Datum: the front panel's outer face (y = 0) and the floor (z).

- Side wall of a keyboard tray's bay. It also carries the bolt that keeps the tray out while the machine runs.
- The front panel is 2 mm steel with its top at z = 892 and its folded floor's top at z = 790; this part is welded behind it.
- A ledge covers it from above at z = 892, from y = 72 back to y = 225.
- The tray passes 4 mm away. Out for work, its rear wall ends at y = 17 and stands from z = 803 to 900.
- Bolt unit, on the side away from the tray: 8 mm bolt, flange 66 x 22, M4 threads 26 mm to each side of the bolt.
- Someone may push the tray with 100 N.
- 150 a year.

A flat plate does this: 2 mm DC01, like the panel that it is welded to, cut by laser with no bends. It is 223 long and 95.5 high. It starts at y = 2, right behind the panel, and ends level with the ledge, 0.5 mm below it. Its lower edge is 6 mm above the panel's floor.

The bolt has to stand close behind the tray's rear wall, or the tray would rattle. At y = 21.5 its front is 0.5 mm from the wall. That also fixes how the unit lies: with its 66 mm flange level it would stick out through the front panel, so it stands upright, with its screws at z = 819 and 871.

The bolt's hole is 9 mm, so the bolt runs free of the sheet. A push of 100 N goes through the unit's case into two M4 screws, 50 N each.

The part in build123d (millimetres):

```python
"""Bay wall."""

from build123d import *

def grid(across, along):
    return [(a, b) for a in across for b in along]


def both(size, about=0):
    return (about - size, about + size)


CLEARANCE = {2: 2.4, 2.5: 2.9, 3: 3.4, 4: 4.5, 5: 5.5, 6: 6.6, 8: 9, 10: 11}
COUNTERBORE = {2: 4.4, 2.5: 5, 3: 6.5, 4: 8, 5: 10, 6: 11, 8: 15, 10: 18}
SLIDE_TRAVEL = 190
LEDGE_X, LEDGE_Y = 498, (72, 225)
BOLT_SCREWS = grid(both(26), (0,))
BOLT_D = 8
APRON_Z = (788, 892)
APRON_T = 2
TRAY_OUT = 145
TRAY_WORK = TRAY_OUT - SLIDE_TRAVEL  # for work the tray is pulled out on to its stop
TRAY_Y = (-TRAY_OUT, 62)
TRAY_BOLT = [(TRAY_Y[1] + TRAY_WORK + BOLT_D / 2 + 0.5, 845)]  # there a bolt goes in behind its rear wall
WAYS = {"+x": (1, 0, 0), "-x": (-1, 0, 0), "+y": (0, 1, 0), "-y": (0, -1, 0), "+z": (0, 0, 1), "-z": (0, 0, -1)}
CUT = Mode.SUBTRACT
HANGING = (Align.CENTER, Align.CENTER, Align.MAX)
CENTRE = [(0, 0)]


def face(side, level, points=CENTRE):
    """Places on the face that looks toward side, z pointing out of it. Points are (x, y), (x, z) or (y, z)."""
    k = "xyz".index(side[1])
    return [Plane((*p[:k], level, *p[k:]), x_dir=(0, 1, 0) if k == 0 else (1, 0, 0), z_dir=WAYS[side]).location for p in points]


def upon(place, spots):
    return [place * spot for spot in spots]


def block(x, y, z, mode=Mode.ADD, corner=0, along=Axis.Z, edge=0):
    """A box between the limits x, y and z; its edges along one axis rounded (corner) or bevelled (edge)."""
    box = Solid.make_box(*(abs(b - a) for a, b in (x, y, z)), Plane((min(x), min(y), min(z))))
    if corner:
        box = box.fillet(corner, box.edges().filter_by(along))
    if edge:
        box = box.chamfer(edge, None, box.edges().filter_by(along))
    add(box, mode=mode)


def hole(spots, d, depth):
    with Locations(*spots):
        Cylinder(d / 2, depth, align=HANGING, mode=CUT)


def screw_hole(spots, size, depth, sunk=0):
    hole(spots, CLEARANCE[size], depth)
    if sunk:
        hole(spots, COUNTERBORE[size], sunk)


def tray_bolt():
    return face("-x", -LEDGE_X - 1 - APRON_T, TRAY_BOLT)[0] * Rot(0, 0, 90)


def bolt_holes(spot, t):
    hole([spot], BOLT_D + 1, t)
    screw_hole(upon(spot, face("+z", 0, BOLT_SCREWS)), 4, t)


with BuildPart() as wall:
    block((-LEDGE_X - 1 - APRON_T, -LEDGE_X - 1), (APRON_T, LEDGE_Y[1]), (APRON_Z[0] + 8, APRON_Z[1] - 0.5))
    bolt_holes(tray_bolt(), APRON_T)

result = wall.part
```
